An idler wheel turns between the two aluminium cheeks of a lever, and needs an axle that can be removed from above. Measured downwards from the upper cheek's top face:

- upper cheek, 0 to 2.85 mm, with a 3.05 mm hole
- open gap, 2.85 to 17.35 mm
- lower cheek, 17.35 to 19.8 mm, tapped M3 × 0.5

The cheeks' rounded ends have a 2.6 mm radius about the hole. Nothing may stand out below.

Two needle cages, 3 × 5 mm and 6.8 mm long, run directly on the axle. The lower one ends 0.35 mm above the lower cheek; the cages' end rims carry no load. The wheel puts 120 N on the axle, 7.1 mm down. It reverses constantly.

The cheeks must not be drawn together on the wheel. Expect to make 30,000 a year.

The axle is both a bearing race and a screw. I make it from 16MnCr5: cold headed, thread rolled, case hardened to about 60 HRC, nickel-plated, and its shank then ground to 3 h5 for the needles.

It is 19.7 mm long under the head, so the tip stays 0.1 mm inside the lower cheek. Only the last 2.5 mm is threaded, with 0.5 mm of run-out above. The smooth shank is 16.7 mm long and ends under the lower cage's end rim, clear of its needles.

Taken as a beam across the 14.5 mm gap, 120 N gives 360 N·mm, or 136 MPa in a 3 mm shank.

The head is 4.8 mm across, within the cheek's rounded end, and 2.4 mm high with a 2.5 mm hexagon socket. There is no shoulder to space the cheeks, so the screw is turned only snug and held by threadlocker. Overtightening would pinch the wheel.

The model, in CadQuery:

```python
"""Idler axle."""

import math

import cadquery as cq

M3 = 3
M3_PITCH = 0.5
AXLE_HEAD_D, AXLE_HEAD_H, AXLE_EDGE, AXLE_KEY, AXLE_KEY_DEPTH = 4.8, 2.4, 0.4, 2.5, 1.4
AXLE_D, AXLE_L = 3, 19.7  # 3 h5, the inner race of two K3x5x7 needle cages
AXLE_THREAD_L, RUN_OUT, POINT_L = 2.5, M3_PITCH, 0.3  # screws into the lower cheek
AXLE_BLANK = M3 - 0.65 * M3_PITCH


def key_socket(across, z, depth):
    corners = across / math.cos(math.radians(30))
    socket = cq.Workplane("XY", origin=(0, 0, z)).polygon(6, corners).extrude(-depth)
    cone = cq.Solid.makeCone(0, 0.6 * across, 0.5 * across, pnt=cq.Vector(0, 0, z - 0.5 * across))
    return socket.union(cq.Workplane(obj=cone))


head = (
    cq.Workplane("XY")
    .circle(AXLE_HEAD_D / 2)
    .extrude(AXLE_HEAD_H)
    .faces(">Z")
    .edges()
    .fillet(AXLE_EDGE)
    .cut(key_socket(AXLE_KEY, AXLE_HEAD_H, AXLE_KEY_DEPTH))
)
shank = cq.Workplane("XY").circle(AXLE_D / 2).extrude(-(AXLE_L - AXLE_THREAD_L - RUN_OUT))
blank = cq.Workplane("XY", origin=(0, 0, -AXLE_L)).circle(AXLE_BLANK / 2).extrude(AXLE_L)
thread = cq.Workplane("XY", origin=(0, 0, -AXLE_L)).circle(M3 / 2).extrude(AXLE_THREAD_L)

axle = head.union(shank).union(blank).union(thread).faces("<Z").edges().chamfer(POINT_L)

result = axle
```
